A transverse rod keeps a delivery vehicle's front axle from moving sideways. Its frame end is a ball joint, held between two plates on a square steel post. Design the plate.

- The M10 bolt's axis is vertical and stands 30 mm from the post's face.
- The post is 40 mm wide with 4 mm corner radii. The plates are welded to it, one above and one below the joint.
- The joint's housing has a radius of 14 mm and must swing freely between plate and post.
- The rod pushes and pulls at right angles to the post's face: 1.3 kN in the hardest bend, 2.6 kN when a wheel strikes a kerb, shared by two plates.
- The bolt clamps both plates on the joint, which has 0.3 mm of play to each.
- Outdoors, in spray. 400 plates a year.

Each plate takes 1.3 kN at worst, in its own plane. That is a job for flat sheet: S235, 4 mm thick, laser cut and tumbled, with no bend.

The foot is 32 mm wide because that is the flat part of the post between its corner radii, so the weld lies on a plane face. The same width runs out to a rounded tip 16 mm beyond the bolt. Beside the 10.5 mm hole, (32 - 10.5) x 4 = 86 mm² remain, which makes 15 MPa. Thinner sheet would carry the load too; 4 mm is easy to weld to the post.

With the bolt 30 mm out, the joint's housing keeps 16 mm from the post. The bolt draws the plate in by the 0.3 mm of play with about 1.2 kN, which is little for an M10. The plate doesn't merely spring, though: on a rigid post its foot would reach 3 x 210000 x 4 x 0.3 / (2 x 30²) = 420 MPa, and S235 yields at 235. So it takes a small set beside the weld when the bolt is first tightened, which this ductile steel bears, and stays bent in by a tenth of a millimetre or so when the bolt is taken out. Paint would settle under the bolt, so the clamped faces are masked before powder coating.

CAD program (CadQuery, mm):

```python
"""Panhard lug."""

import cadquery as cq

LUG_T = 4
LUG_W = 32
PANHARD_REACH = 30
PANHARD_HOLE = 10.5
SIGNS = (1, -1)


def lug(foot, hole, thickness=LUG_T, tip=16):
    """A plate round a bolt at the origin. foot: the corners of its welded edge, anticlockwise."""
    return (
        cq.Workplane("XY")
        .polyline([*foot, (tip, -tip), (tip, tip)])
        .close()
        .extrude(thickness / 2, both=True)
        .edges("|Z and >X")
        .fillet(tip - 1)
        .faces(">Z")
        .workplane(origin=(0, 0, 0))
        .hole(hole)
    )


def make_panhard_lug():
    return lug([(-PANHARD_REACH, s * LUG_W / 2) for s in SIGNS], PANHARD_HOLE)


result = make_panhard_lug()
```
